In the larger joints of a robot arm, a part between the gear's planet carrier and the next link must clamp the inner ring of the output bearing. About the joint's axis: the crossed roller bearing is 40 × 51, its inner ring reaches out to 45 mm, and the carrier's journal ends 0.1 mm below the ring's face; the carrier offers a 14 mm pilot, six M4 threads on a 30 mm circle, and two 4 mm pins on the same circle, opposite each other and each midway between two threads, that go on into the link with up to 70 N m. A fixed retaining ring, 4 mm high over the bearing and 47 mm in bore, surrounds the part, and the link must turn clear above it. Dust should stay out; 300 a year, of which 100 go on a sealed 40 × 65 bearing inside a 57.5 mm bore.

The pins alone cannot take the torque past this part: 70 N m puts 2,330 N on each, and across the disc's 5 mm that bends a 4 mm pin with over 900 MPa. So the disc has to clamp, space and pass torque by friction. Six M4 screws at 4 kN each, with a friction of 0.15 on a radius of 15 mm, hold 54 N m and leave the pins less than a quarter of the load. The faces must therefore go together free of oil, and the screws be tightened to 3 N m. Aluminium 6061 will do, turned from bar and then drilled.

It is 5 mm thick, which lifts the link 1 mm clear of the retaining ring. Underneath, a flat land of 44 mm presses on the bearing's inner ring alone. Outside the land the face steps back by 0.5 to 1 mm, so it cannot rub on the outer ring. The journal ends 0.1 mm low, and the six screws therefore squeeze the ring and not the carrier.

The rim is 46.2 mm across and runs in the 47 mm bore with a gap of 0.4 mm, narrow enough to keep most dust out without a rubbing seal. In the 57.5 mm bore the gap is wide, and the bearing's own seals must do that. A 14 mm bore centres the disc on the pilot.

CAD program (OpenSCAD, mm):

```openscad
// Large disc.

$fn = 96;

CLEAR = 4.5;
LEAD_IN = 0.5;
PIN_PLAY = 0.03;
DISC_T = 5;
PILOT_D = 14;

journal = 40;  // the crossed roller bearing: inside, outside
race = 51;
bolt = 4;  // also the size of the six pins that take the ring gear's torque
bolts = 6;
bolt_circle = 30;

eps = 0.01;

module circle_of(d, count, start = 0) {
    for (k = [0 : count - 1])
        rotate([0, 0, start + 360 * k / count])
            translate([d / 2, 0, 0])
                children();
}

// A hole down from z = 0, through the thickness.
module hole(d, thick) {
    translate([0, 0, -thick - eps])
        cylinder(d = d, h = thick + 2 * eps);
}

// A bore with a lead-in.
module seat(d, depth) {
    hole(d, depth);
    translate([0, 0, -depth - eps])
        cylinder(r1 = d / 2 + LEAD_IN + eps, r2 = d / 2, h = LEAD_IN + eps);
}

// The bolt circle, with the two reamed holes for the carrier's pins.
module output_bolts(thick) {
    circle_of(bolt_circle, bolts, 180 / bolts)
        hole(CLEAR, thick);
    circle_of(bolt_circle, 2)
        hole(bolt + PIN_PLAY, thick);
}

difference() {
    rotate_extrude()
        polygon([
            [0, -DISC_T],
            [journal / 2 + 2, -DISC_T],
            [journal / 2 + 2, 0.5 - DISC_T],
            [race / 2 - 2.4, 1 - DISC_T],
            [race / 2 - 2.4, 0],
            [0, 0]
        ]);
    seat(PILOT_D, DISC_T);
    output_bolts(DISC_T);
}
```
